Design the plate at which a hanging camera head is taken off its suspension. Datum: the vertical axis, with x and y along the flats.

- Below: a tubular neck with a spigot of 79.92 mm diameter, 2 mm high, and four posts for M6 screws at x ±51, y ±40, whose heads bear on top of the plate.
- Above: an adapter with an equal spigot, M6 threads at x ±22, y ±54, 11 mm holes that clear the heads of the posts' screws, and an octagonal outline, 126 mm across flats with 21 mm corners, which the plate continues.
- A slip ring and its leads rise through the middle.
- A safety rope passes at x −38, y 38. Its 10 mm end is threaded through; the 14.5 mm stop under the plate must not follow.
- Load: 50 kg hung, 42 N m about the axis.
- Outdoors. Make 30 a year.

Both neighbours centre on spigots of the same size, so one 80 mm bore right through serves both and lets the slip ring's leads pass. What is left is a flat ring, milled from 6061-T6 plate.

The weight comes up from the posts' screw heads on the top face and leaves through four other screws from below, 32 mm away. Each pair carries 490/4 = 123 N. Over 32 mm and the narrowest 23 mm of ring, a thickness of 9 mm sees about 13 MPa. I keep that thickness for stiffness.

The screws that release the head go in from underneath, outside the neck, so a short key reaches them and the posts stay assembled. All eight holes are 6.6 mm. The rope's hole is 10.5 mm: the 10 mm end passes, and a ring 2 mm wide remains for the stop to catch. The bore has a lead-in on each side, and the outer edges are chamfered by 1 mm.

The part in FreeCAD (millimetres):

```python
"""Neck plate."""

import FreeCAD as App
import Part
from FreeCAD import Vector

CLEAR = {2.5: 2.9, 3: 3.4, 4: 4.5, 5: 5.5, 6: 6.6}
LEAD_IN = 0.5
PAN_HALF = 63
PAN_CORNER = 21
POST_X = 51
POST_Y = 40
NECK_SPIGOT_D = 80
NECK_PLATE_T = 9
PLATE_EDGE = 1
PLATE_SCREWS = [(x, y) for x in (-22, 22) for y in (-54, 54)]  # the head comes off its suspension at these four
TETHER_AT = (-38, 38)
TETHER_HOLE = 10.5
Z = Vector(0, 0, 1)


def mirrored(half):
    """A symmetric outline from its right half."""
    return [*half, *((-x, y) for x, y in reversed(half))]


def outline(corners):
    """A face through corners (x, y)."""
    points = [Vector(x, y, 0) for x, y in corners]
    return Part.Face(Part.makePolygon(points + points[:1]))


def octagon(half, corner):
    return outline(mirrored([(half - corner, -half), (half, corner - half), (half, half - corner), (half - corner, half)]))


def drill(part, points, d, depth):
    return part.cut([Part.makeCylinder(d / 2, depth, Vector(x, y, 0)) for x, y in points])


def seat(part, d, depth):
    """A bored seat with its lead-in."""
    part = drill(part, [(0, 0)], d, depth)
    for z, way in ((0, Z), (depth, -Z)):
        part = part.cut(Part.makeCone(d / 2 + LEAD_IN, d / 2, LEAD_IN, Vector(0, 0, z), way))
    return part


def break_edges(part, size):
    return part.makeChamfer(size, [e for e in part.Edges if e.BoundBox.ZLength < 0.01])


POSTS = [(x, y) for x in (-POST_X, POST_X) for y in (-POST_Y, POST_Y)]

plate = octagon(PAN_HALF, PAN_CORNER).extrude(Z * NECK_PLATE_T)
plate = break_edges(plate, PLATE_EDGE)
plate = seat(plate, NECK_SPIGOT_D, NECK_PLATE_T)
plate = drill(plate, [*POSTS, *PLATE_SCREWS], CLEAR[6], NECK_PLATE_T)
plate = drill(plate, [TETHER_AT], TETHER_HOLE, NECK_PLATE_T)

result = plate
Part.show(result)
```
